When a ward robot brakes, its 7.2 kg battery wants to slide forward, and this part stops it. The battery is lowered into place, and its front face stands 115 mm ahead of its centre, on a 2 mm steel tray. Through that tray, M5 threads in a 5 mm steel plate can be reached 134 mm ahead of the centre, 18 mm to either side. Braking from 0.8 m/s in 175 mm gives 1.8 m/s², or 13 N; count on 40 N with knocks. It works indoors, inside the covers, and 150 are made a year.

A force of 40 N against a flat face, with two threads just ahead of it, calls for a small angle. I cut it from 2 mm S235, bend it once and zinc plate it.

The foot points forward, away from the battery, so both screws can be driven from above before the battery goes in. It is 60 mm wide, which leaves 12 mm from each screw's centre to the side. Its two 5.5 mm holes take M5 screws that pass through the tray as well, and so hold that down too.

The upright stands 32 mm high and 2.5 mm ahead of the battery. If the whole 40 N acts on its top edge, 30 mm above the bend, the bend sees 1,200 N mm on a section modulus of 60 × 2² / 6 = 40 mm³, or 30 MPa. S235 yields at 235, so it needs no rib.

The part in build123d (millimetres):

```python
"""Battery stop."""

from build123d import *

SIDES = (-1, 1)
BELOW = (Align.CENTER, Align.CENTER, Align.MAX)
CLEAR = {3: 3.4, 4: 4.5, 5: 5.5, 6: 6.6, 8: 9}


def grid(across, along, x=0, y=0):
    """The corners of a rectangle about (x, y); two places if one side is 0."""
    return sorted({(x + i * across / 2, y + k * along / 2) for i in SIDES for k in SIDES})


BATTERY, BATTERY_Y, STRAP_FOOT, STRAP_W, TRAY_WALL = (150, 230, 180), 50, 26, 60, 32
STRAP_SCREWS = grid(36, BATTERY[1] + 38, y=BATTERY_Y)
BRACKET_T = 2


def bore(d, depth):
    """A hole down from each of the current places."""
    Cylinder(d / 2, depth, align=BELOW, mode=Mode.SUBTRACT)


def folded(points, thickness, plane=Plane.XZ):
    """The section of sheet bent along these mid-plane points, with an inner radius of one thickness."""
    with BuildSketch(plane) as sketch:
        with BuildLine():
            FilletPolyline(*points, radius=1.5 * thickness)
        trace(line_width=thickness)
    return sketch.sketch


side = -1
rising = [(-1, TRAY_WALL)]

t = BRACKET_T
half = BATTERY[1] / 2 + 1.5 * t + 0.5
with BuildPart() as part:
    extrude(folded([(side * (half + STRAP_FOOT - 2), t / 2), (side * half, t / 2), *((y * half, z) for y, z in rising)], t, Plane.YZ), STRAP_W / 2, both=True)
    with Locations((0, -BATTERY_Y, t)), Locations(*STRAP_SCREWS):
        bore(CLEAR[5], t)

result = part.part
```
